Motor shaft for a robot's wrist joint, 3,000 rpm, peak torque 0.4 N m. A 10 mm cable tube runs through its middle at a different speed and must not touch. From the gear's end, z = 0, these sit on it:

- the gear's cam, to z = 7: 14 mm D bore, flat 0.5 mm deep, pressed on
- bearing 6802 (15 × 24 × 5), z = 9.5 to 14.5, taking the gear's thrust both ways
- motor rotor, 18 mm bore, bonded, z = 17.5 to 28.5
- a second 6802, z = 29 to 34
- brake hub, z = 34 to 44: 14 mm D bore, same flat
- encoder ring, z = 44 to 47.7: 14 mm round bore, pressed on

Everything must go on from one end or the other. Quantity: 900 a year.

Diameters that fall from the middle to both ends let every piece slide on from its own side. The shaft is turned from C45 and is 47.7 mm long.

The rotor's seat is 17.94 mm, which leaves 0.06 mm for the adhesive. A 21 mm collar ends at z = 17.5 and sets the rotor's height. The front bearing presses on to a 15.01 mm journal against the shoulder at z = 14.5; the rear one stops against the shoulder at z = 29. Both ends drop to 14 mm, 14.03 for the cam's press fit and 14.02 for brake hub and encoder. A 0.5 mm flat at each end drives cam and brake hub.

The bore is 11 mm, 0.5 mm clear round the cable tube. That leaves a 1.5 mm wall, or 1 mm at the flats. Torque hardly loads it: 0.4 N m on a 14 × 11 mm tube gives about 1.2 MPa of shear.

CAD program (build123d, mm):

```python
"""Small rotor shaft."""

from collections import namedtuple
from types import SimpleNamespace
from build123d import *

Ring = namedtuple("Ring", "circle count start screw")  # a bolt circle: diameter, holes, first angle, metric size
Ball = namedtuple("Ball", "name bore d w")  # a ball bearing
HEAD = {2.5: (4.5, 2), 3: (5.5, 2.5), 4: (7, 3), 5: (8.5, 4), 6: (10, 5), 8: (13, 6)}  # ISO 4762: head, key
GLUE = 0.06
TIGHT = 0.03
SEAT = 0.01
DOWEL_FIT = 0.02
CAP_LAND, CAP_SQUEEZE = 0.75, 0.25  # outside the O-ring's groove under each cap, and the part of its cord that is squeezed
WAY_PLAY = 0.25  # round a flange screw's head, on its way down from the cap's end
PASTE = 0.1  # thermal paste between motor case and housing
HEAD_H = 0.9
AIR_GAP = 0.4
SHIM = 0.3
DISH, TUBE_PROUD = 0.7, 0.7  # the floor of the rotor's encoder ring; the cable tube's end over the tracks
LIP = 1.5
WAVE_GAP = 1
BOSS_WALL = 3
UPPER_ARM = 425
FOREARM = 395
POSE = {"base": -2.5, "shoulder": 6, "elbow": -84, "wrist 1": -117, "wrist 2": 85, "flange": 0}


def stacked(**sizes):
    """A joint's sizes, and the levels that follow from them: z runs from the seam at the output to the cap, x along the branch."""
    s = SimpleNamespace(**sizes)
    s.length = s.out + s.back
    s.top = s.length - s.cap_t
    s.cap_thread = s.lengths["cap"] - s.cap_t + 1
    s.roller_z = s.web_z + s.seal_w + 2
    s.relief_z = s.land + s.mount.screw + 1
    s.shelf_z = s.roller_z + s.register_h
    s.cup_z = s.roller_z + s.roller_w
    s.spline_z = s.cup_z + s.seat_h
    s.case_z = s.spline_z + s.spline_w
    s.shaft_z = s.spline_z - 2
    s.cam_z = s.shaft_z - 1.5 - s.tube_seal_w
    s.front_z = s.case_z + LIP
    s.trough = s.floor - s.spline_sink
    s.stack_z = s.case_z + s.trough + 0.5 + s.turns
    s.rotor_z = s.front_z + s.ball.w + 3
    s.plate_z = s.stack_z + s.stack + s.turns + 1
    s.deck_z = s.plate_z + s.plate_t
    s.brake_z = s.deck_z - s.brake_sink
    s.bearing_boss = s.ball.d + 2 * BOSS_WALL
    s.rear_z = s.brake_z - LIP - WAVE_GAP - s.ball.w
    s.hub_z = s.rear_z + s.ball.w
    s.ring_z = s.brake_z + s.brake_h + 0.5
    s.board_z = s.deck_z + SHIM + s.pillar_h
    s.track_z = s.board_z - HEAD_H - AIR_GAP
    s.tube_z = s.roller_z - 2
    s.tube_l = s.track_z + TUBE_PROUD - s.tube_z
    s.bend = 3.2 * s.harness
    s.lead_r = (s.board_d + s.rim_d) / 4
    s.lead_bend = 1.55 * s.motor_lead
    s.lead_hole = s.motor_lead + 2
    s.land_d = s.case_d + 2 * PASTE
    s.land_z = s.land_from, s.land_from + s.land_h
    s.way_in, s.way_out = [(s.mount.circle + side * HEAD[s.mount.screw][0]) / 2 + side * WAY_PLAY for side in (-1, 1)]
    s.groove_w, s.groove_deep = s.cord + 0.5, (1 - CAP_SQUEEZE) * s.cord
    s.groove_d = s.d - 2 * CAP_LAND - s.groove_w
    return s


LARGE = stacked(
    name="Large", d=116, out=74, back=63, branch=67, blend=6, taper=1, cap_t=3, cap=Ring(105, 4, 45, 3),
    wall=4, register_h=5, rim_d=99, rim_h=10, spigot_h=5, cord=1.5, land_from=72, land_h=20,  # housing inside
    way_start=22.5, way_slack=6, way_w=8, flute_d=12, pin_angle=0,  # the flange screws' ways, and the seat's pin between two of them
    pilot_d=86, pilot_h=3, mount=Ring(99, 8, 22.5, 4), mount_t=10, dowel=4,  # the face that one link gives the next
    flange_d=107, land=4, hub_d=50, root_r=2, web_z=5, web_d=90, seal_d=72, seal_w=7,  # output flange and lip seal
    roller_bore=24, roller_pitch=68, roller_d=90, roller_w=15, race=Ring(81, 12, 15, 4), seat_h=24, seat_land=7,  # output bearing
    cup_d=62, boss_d=48, boss_t=5, cup=Ring(36, 8, 22.5, 6), spline_d=85, spline_w=10, spline_pilot=66, spline=Ring(75, 12, 0, 4), spline_sink=4,  # gear
    case_d=97, floor=7, stator_d=85, stator_bore=60, stack=23, slots=24, poles=20, turns=3.5, plate_t=5, plate=Ring(91, 4, 45, 3), motor_angles=(0, 90, 180, 275),  # motor
    ball=Ball("6805", 25, 37, 7), tube_d=17, tube_seal_d=26, tube_seal_w=5, wave_t=0.35, end_d=24, flat=1, shaft_bore=18.5, rotor_seat=30,  # shafts
    brake_d=64, brake_h=12, brake_pilot=40, brake=Ring(54, 3, 30, 3), brake_angle=90, brake_sink=3,  # brake
    inner_track=(27, 40), outer_track=(42, 56), jack=Ring(21.5, 3, 0, 2.5), head_angles=(60, 70),  # encoders
    pillar=Ring(76, 3, 60, 3), pillar_h=15, board_d=88, board_flat=38, board_hole=13, harness=5, rise=12, motor_lead=4, plug=(12, 7), plug_x=28, link_x=36.8,  # electrics
    lengths=dict(mount=12, race=30, cup=30, spline=16, plate=10, motor=55, brake=16, board=6, cap=8, dowel=10, pin=20),  # screws
    rated=120, peak=200)
SMALL = stacked(
    name="Small", d=80, out=54, back=48, branch=48, blend=5, taper=0.6, cap_t=2.5, cap=Ring(71, 4, 45, 2.5),
    wall=4, register_h=4, rim_d=66, rim_h=8, spigot_h=4.5, cord=1, land_from=51.5, land_h=16,  # housing inside
    way_start=0, way_slack=5, way_w=6, flute_d=10, pin_angle=30,  # the flange screws' ways, and the seat's pin between two of them
    pilot_d=54, pilot_h=2.5, mount=Ring(65, 6, 30, 3), mount_t=7, dowel=3,  # the face that one link gives the next
    flange_d=72, land=3, hub_d=28, root_r=0, web_z=4, web_d=56, seal_d=38, seal_w=5,  # output flange and lip seal
    roller_bore=14, roller_pitch=36, roller_d=55, roller_w=10, race=Ring(48, 6, 30, 3), seat_h=17.5, seat_land=4,  # output bearing
    cup_d=35.6, boss_d=27, boss_t=3, cup=Ring(20.5, 8, 22.5, 3), spline_d=50, spline_w=6, spline_pilot=38, spline=Ring(44, 6, 0, 3), spline_sink=0,  # gear
    case_d=64, floor=6, stator_d=54, stator_bore=33, stack=10, slots=18, poles=16, turns=3.5, plate_t=4, plate=Ring(59, 4, 45, 2.5), motor_angles=(20, 100, 200, 285),  # motor
    ball=Ball("6802", 15, 24, 5), tube_d=10, tube_seal_d=19, tube_seal_w=5, wave_t=0.25, end_d=14, flat=0.5, shaft_bore=11, rotor_seat=18,  # shafts
    brake_d=40, brake_h=10, brake_pilot=26, brake=Ring(33, 3, 30, 2.5), brake_angle=150, brake_sink=0,  # brake
    inner_track=(17.5, 28.5), outer_track=(30, 41), jack=Ring(13.5, 3, 0, 2), head_angles=(124, 124),  # encoders
    pillar=Ring(47, 3, 60, 2.5), pillar_h=15, board_d=59, board_flat=24, board_hole=9, harness=3.6, rise=7.5, motor_lead=2.5, plug=(9, 5), plug_x=15.5, link_x=31,  # electrics
    lengths=dict(mount=10, race=20, cup=20, spline=12, plate=8, motor=40, brake=14, board=5, cap=8, dowel=8, pin=14),  # screws
    rated=14, peak=28)
FOOT_H = 78
TOOL_CLOCK = 30  # turns the tool body's threads, so that its flange screws stand in their ways when axis 6 is at zero
CASTER_H, SKIRT_H, SLOPE_H, NECK_H = 90, 30, 730, 52
MOUNT_Z = CASTER_H + SKIRT_H + SLOPE_H + NECK_H


def half_section(*corners):
    """The sketch of a turned piece, from corners (r, z), or (r, z, c) with a chamfer of c."""
    with BuildSketch(Plane.XZ) as sketch:
        Polygon(*[corner[:2] for corner in corners], align=None)
        for r, z, *size in corners:
            if size:
                chamfer(sketch.vertices().sort_by_distance((r, z, 0))[0], size[0])
    return sketch.sketch


def branch_face(s):
    """The end of a housing's branch: z points out of it, x toward the housing's output."""
    return Pos(s.branch, 0, s.out) * Rot(0, 90, 0)


def shaft_levels(s):
    """From the cam's end: front journal, its shoulder, the rotor's collar, rear shoulder, end of the rear journal, length."""
    return [z - s.shaft_z for z in (s.case_z - 0.5, s.front_z + s.ball.w, s.rotor_z, s.rear_z, s.hub_z - 0.3, s.ring_z + DISH)]


def shaft_section(s):
    a, b, c, d, e, length = shaft_levels(s)
    end, journal, seat, collar = s.end_d / 2, (s.ball.bore + SEAT) / 2, (s.rotor_seat - GLUE) / 2, s.rotor_seat / 2 + 1.5
    return half_section(
        (s.shaft_bore / 2, 0), (end + TIGHT / 2, 0, 0.3), (end + TIGHT / 2, a), (journal, a + 1), (journal, b), (seat, b), (seat, c - 1.5), (collar, c - 1.5),
        (collar, c), (seat, c), (seat, d, 0.3), (journal, d), (journal, e - 0.5), (end + DOWEL_FIT / 2, e), (end + DOWEL_FIT / 2, length, 0.3), (s.shaft_bore / 2, length))


FOOT = Pos(0, 0, MOUNT_Z)
MOUNT_1 = FOOT * Pos(0, 0, FOOT_H)
JOINT_1 = MOUNT_1 * Rot(0, 0, 180 + POSE["base"])
MOUNT_2 = JOINT_1 * branch_face(LARGE)
JOINT_2 = MOUNT_2 * Rot(0, 0, POSE["shoulder"] - 90)
JOINT_3 = JOINT_2 * Pos(UPPER_ARM, 0, 0) * Rot(0, 0, 180)
MOUNT_3 = JOINT_3 * Rot(0, 0, POSE["elbow"] - 180)
JOINT_4 = MOUNT_3 * Pos(FOREARM, 0, SMALL.out - LARGE.branch) * Rot(0, 180, 0)
MOUNT_4 = JOINT_4 * Rot(0, 0, 90 - POSE["wrist 1"])
JOINT_5 = MOUNT_4 * branch_face(SMALL).inverse()
MOUNT_5 = JOINT_5 * Rot(0, 0, 180 - POSE["wrist 2"])
JOINT_6 = MOUNT_5 * branch_face(SMALL).inverse()
MOUNT_6 = JOINT_6 * Rot(0, 0, TOOL_CLOCK - POSE["flange"])
LARGE.joints, LARGE.mounts = (JOINT_1, JOINT_2, JOINT_3), (MOUNT_1, MOUNT_2, MOUNT_3)
SMALL.joints, SMALL.mounts = (JOINT_4, JOINT_5, JOINT_6), (MOUNT_4, MOUNT_5, MOUNT_6)
s = SMALL

front, *_, rear, length = shaft_levels(s)
with BuildPart() as part:
    revolve(shaft_section(s), Axis.Z)
    for z0, z1 in ((0, front - 0.5), (rear + 1, length)):
        with Locations((s.end_d / 2 - s.flat, 0, z0)):
            Box(s.end_d, s.end_d, z1 - z0, align=(Align.MIN, Align.CENTER, Align.MIN), mode=Mode.SUBTRACT)

result = part.part
```
